This wheel takes the drive from a case-hardened pinion of 10 teeth, module 0.4, 20 degrees, profile shift +0.4, at 9 mm centres and 3.5 to 1, and hands it to a coaxial steel pinion in its middle, just before a servo's output stage of 3.2 to 1. The coaxial pinion has 10 teeth of module 0.5, shifted +0.4 and cropped to 5.2 mm over 2 mm of length; the output shaft, up to 6.45 mm thick at this height, stands 10.5 mm from the wheel's axis. Stall torque is 0.46 N m at the wheel, play at the output counts, and 20,000 servos a year need one each.

The shaft close by sets the diameter. The 35 teeth, shifted in by 0.4 module, would reach 14.48 mm and pass the shaft with under 0.04 mm. Topping them to 14.3 mm gives 10.5 - 7.15 - 3.22 = 0.13 mm.

The tooth force is 460 / 7 = 66 N. On a 2 mm face against a steel pinion that makes about 1,550 MPa on the flanks, so the wheel is 42CrMo4, turned, broached and hobbed soft, then hardened through.

Thickness equals the cropped length of the coaxial pinion, 2 mm, so the whole stub carries torque. The broached hole follows the cropped teeth, with 0.01 mm of press for centring. Between the teeth the hole measures 4.6 mm, because the pinion's rounded roots begin at 4.4 mm or higher: at 4.3 mm the corners there would foul hard steel by at least 0.05 mm a side, and the wheel would not go on. The flanks left are 0.3 mm high and carry the stall torque at about 30 MPa.

Only 3.2 to 1 follows, so backlash here shows at the output. I allow 0.02 mm, which is 0.16 degrees at this wheel and 0.05 degrees at the horn.

CAD program (FreeCAD, mm):

```python
"""Third wheel."""

import math
import FreeCAD as App
import Part
from FreeCAD import Vector

SECOND_MESH = (0.4, 10, 35, 0.02)
OUTPUT_MESH = (0.5, 10, 32, 0.02)
SHIFT = 0.4
PRESSURE_ANGLE = 20
THIRD_WHEEL_T = 2
THIRD_WHEEL_D = 14.3
THIRD_STUB = (5.2, 4.6)  # cropped teeth of the pinion, and the hole drilled for them, which clears its rounded roots
STUB_PRESS = 0.01  # it only centres the wheel; the cropped teeth carry the torque


def polar(radius, angle):
    return Vector(radius * math.cos(angle), radius * math.sin(angle), 0)


def tip_diameter(module, teeth, shift):
    return module * (teeth + 2 + 2 * shift)


def root_diameter(module, teeth, shift):
    return module * (teeth - 2.5 + 2 * shift)


def toothed(module, teeth, shift, tip_d=None, root_d=None, backlash=0, pressure_angle=PRESSURE_ANGLE):
    """The section of an involute gear, with a tooth on +X."""
    alpha = math.radians(pressure_angle)
    base = module * teeth / 2 * math.cos(alpha)
    tip, root = (tip_d or tip_diameter(module, teeth, shift)) / 2, (root_d or root_diameter(module, teeth, shift)) / 2
    thickness = module * (math.pi / 2 + 2 * shift * math.tan(alpha)) - backlash

    def half_tooth(radius):
        roll = math.acos(min(base / radius, 1))
        return thickness / (module * teeth) + math.tan(alpha) - alpha - math.tan(roll) + roll

    foot = root if root_d else root + 0.25 * module  # a hobbed root is rounded
    radii, pitch = (foot, (max(foot, base) + tip) / 2, tip), 2 * math.pi / teeth
    arcs = []
    for k in range(teeth):
        rising = [polar(r, k * pitch - half_tooth(r)) for r in radii]
        falling = [polar(r, k * pitch + half_tooth(r)) for r in reversed(radii)]
        arcs.append(Part.Arc(*rising))
        arcs.append(Part.Arc(rising[-1], polar(tip, k * pitch), falling[0]))
        arcs.append(Part.Arc(*falling))
        arcs.append(Part.Arc(falling[-1], polar(root, (k + 0.5) * pitch), polar(foot, (k + 1) * pitch - half_tooth(foot))))
    return Part.Face(Part.Wire([arc.toShape() for arc in arcs]))


def wheel_section(mesh, tip_d=None):
    module, _, teeth, backlash = mesh
    return toothed(module, teeth, -SHIFT, tip_d=tip_d, backlash=backlash)


def stub_hole(mesh, stub):
    """The broached hole in a wheel that takes the cropped teeth of its pinion."""
    return toothed(*mesh[:2], SHIFT, tip_d=stub[0] - STUB_PRESS, root_d=stub[1])


wheel = wheel_section(SECOND_MESH, THIRD_WHEEL_D).extrude(Vector(0, 0, THIRD_WHEEL_T))
wheel = wheel.cut(stub_hole(OUTPUT_MESH, THIRD_STUB).extrude(Vector(0, 0, THIRD_WHEEL_T)))

result = wheel
Part.show(result)
```
